The propeller motor of a small survey aircraft hangs in the tip of its nose, and this part carries it. The datum is the shaft's axis and a plane 0.5 mm behind the front edge of the nose shell.

- Shell inside: least radius about 22.9 mm at the plane, 27.2 mm 9.5 mm behind it, 28.8 mm at 13.5 mm. It isn't round: straight above the axis it reaches about 23.1, 29.4 and 32.1 mm there.
- The spinner turns 1.5 mm ahead of the plane.
- Motor behind: four M3 threads on a 25 mm circle, at 45 degrees to the vertical; a 6 mm shaft forward through the middle; four air openings of 10 mm, centred 16 mm from the axis, above, below and to each side.
- The motor's 42 mm rotating bell starts 6.5 mm behind its mounting face. Three 3.4 mm leads must pass between bell and shell.
- Thrust 35 N forward, torque up to 1.1 N m. The motor runs warm.
- 150 aircraft a year, one each.

Thrust pulls this part forward, into a nose that narrows forward. I use that: a conical skirt, bonded in the shell, wedges tighter under load and doesn't rely on glue in shear alone. It grows from 22.8 to 27.1 mm radius over 9.5 mm and is 1.2 mm thick at both ends. The skirt is round and the nose isn't, so at the skirt's rear edge the glue gap grows from about 0.1 mm at the sides to 2.3 mm at the top. The bond therefore needs epoxy paste that fills the gap all round, not a thin glue.

6061-T6 carries the motor's heat away and turns cleanly from bar in two chuckings. The web that holds the motor is 3 mm thick. It stands 4 mm back inside the skirt, which puts the motor where the nose is wider. The bell then starts 13.5 mm behind the plane, with about 7.8 mm to the shell at the sides for the 3.4 mm leads.

The web has a 10 mm hole for the shaft, four 3.2 mm screw holes and four 9 mm air holes in line with the motor's own openings. At least 5 mm of metal remains between an air hole and a screw hole.

The model, in FreeCAD:

```python
"""Firewall. A cup whose skirt is bonded in the nose; the thrust wedges it tighter"""

import math
import FreeCAD as App
import Part
from FreeCAD import Vector

SHELL = 1.0
LEAN = 0.03  # draft of the formed shells at their seam
NOSE_Z = 159
BODY_ROWS = [(33, 24, 135, 183, NOSE_Z, 2, 2), (60, 35, 123, 200, 160, 2.2, 2.1), (110, 48, 109, 220, 162, 2.6, 2.2), (175, 61, 101, 235, 167, 3, 2.3),
             (260, 71, 99, 243, 178, 3.6, 2.4), (335, 74, 99, 244, 190, 3.9, 2.5), (404, 74, 99, 242, 192, 3.9, 2.5), (475, 72, 99, 236, 189, 3.9, 2.5),
             (595, 61, 100, 221, 172, 3.3, 2.5), (725, 47, 103, 204, 158, 2.8, 2.4), (850, 35, 109, 184, 148, 2.5, 2.3), (920, 29, 114, 172, 144, 2.3, 2.2),
             (960, 26, 117, 183, 146, 2.2, 2), (1030, 21, 122, 183, 149, 2.2, 2), (1085, 15, 128, 168, 147, 2.1, 2), (1110, 10, 133, 158, 145, 2, 2), (1120, 5, 138, 149, 143, 2, 2)]
MOTOR_PCD = 25
FIREWALL_Y = 33.5
FIREWALL_T = 3
FIREWALL_LONG = 9.5
FIREWALL_SUNK = 4  # its web stands back in the skirt, where the nose is wide enough for the motor's leads to pass the bell
SIDES = (1, -1)  # port, starboard


def corners(wide, long):
    return [(i * wide / 2, k * long / 2) for i in SIDES for k in SIDES]


MOTOR_HOLES = corners(MOTOR_PCD / math.sqrt(2), MOTOR_PCD / math.sqrt(2))


def row_at(rows, x):
    """The row at x, on curves through the given rows that never overshoot them."""
    k = max(min(sum(r[0] <= x for r in rows), len(rows) - 1), 1) - 1
    rates = [[(v - u) / (b[0] - a[0]) for u, v in zip(a, b)] for a, b in zip(rows, rows[1:])]
    slopes = [rates[0], *([2 * p * q / (p + q) if p * q > 0 else 0 for p, q in zip(a, b)] for a, b in zip(rates, rates[1:])), rates[-1]]
    h = rows[k + 1][0] - rows[k][0]
    t = (x - rows[k][0]) / h
    return [(1 + 2 * t) * (1 - t) ** 2 * a + t * (1 - t) ** 2 * h * p + t * t * (3 - 2 * t) * b + t * t * (t - 1) * h * q
            for a, b, p, q in zip(rows[k], rows[k + 1], slopes[k], slopes[k + 1])]


def stretch(rows, x, column):
    """How much wider than its thickness a wall is in a section, where that column of the rows slopes."""
    return math.hypot(1, row_at(rows, x + 0.5)[column] - row_at(rows, x - 0.5)[column])


def steps(start, end, count):
    return [start + (end - start) * k / count for k in range(count + 1)]


def hoop(rows, y, wall=0.0, count=10, draft=0.0):
    """Points (x, z) on the port half of a rounded section, from belly to back, wall inside the surface."""
    _, half, belly, back, mid, below, above = row_at(rows, y)
    half, belly, back = half - wall * stretch(rows, y, 1), belly + wall * stretch(rows, y, 2), back - wall * stretch(rows, y, 3)
    points = []
    for turn in steps(-math.pi / 2, math.pi / 2, 2 * count):
        n, high = (above, back - mid) if turn > 0 else (below, mid - belly)
        c, s = abs(math.cos(turn)), math.sin(turn)
        r = (c ** n + abs(s) ** n) ** (-1 / n)
        points.append(((half - draft * high * r * abs(s)) * r * c, mid + (high - LEAN * half * r * c) * r * s))
    return points


def round_bar(d, z0, z1, places=((0, 0),)):
    """Cylinders along z."""
    return [Part.makeCylinder(d / 2, abs(z1 - z0), Vector(x, y, min(z0, z1))) for x, y in places]


def turned(outline):
    """A piece of revolution about z, from its (radius, z) outline."""
    points = [Vector(r, 0, z) for r, z in outline]
    face = Part.Face(Part.makePolygon(points + points[:1]))
    return face.revolve(Vector(0, 0, 0), Vector(0, 0, 1), 360)


MOUNT_BORE = 10
M3_CLEAR = 3.2
FIREWALL_R = [round(min(math.hypot(x, z - NOSE_Z) for x, z in hoop(BODY_ROWS, y, SHELL + 0.1)), 1) for y in (FIREWALL_Y, FIREWALL_Y + FIREWALL_LONG)]
FIREWALL_SEAT = FIREWALL_SUNK + FIREWALL_T
AIR_D, AIR_HOLES = 9, [(16, 0), (0, 16), (-16, 0), (0, -16)]


def firewall_outline():
    (front, rear), skirt = FIREWALL_R, 1.2
    foot = front + (rear - front) * FIREWALL_SEAT / FIREWALL_LONG - skirt
    return [(MOUNT_BORE / 2, FIREWALL_SUNK), (front - skirt, FIREWALL_SUNK), (front - skirt, 0), (front, 0),
            (rear, FIREWALL_LONG), (rear - skirt, FIREWALL_LONG), (foot, FIREWALL_SEAT), (MOUNT_BORE / 2, FIREWALL_SEAT)]


wall = turned(firewall_outline())
wall = wall.cut(round_bar(M3_CLEAR, FIREWALL_SUNK, FIREWALL_SEAT, MOTOR_HOLES))
wall = wall.cut(round_bar(AIR_D, FIREWALL_SUNK, FIREWALL_SEAT, AIR_HOLES))

result = wall
Part.show(result)
```
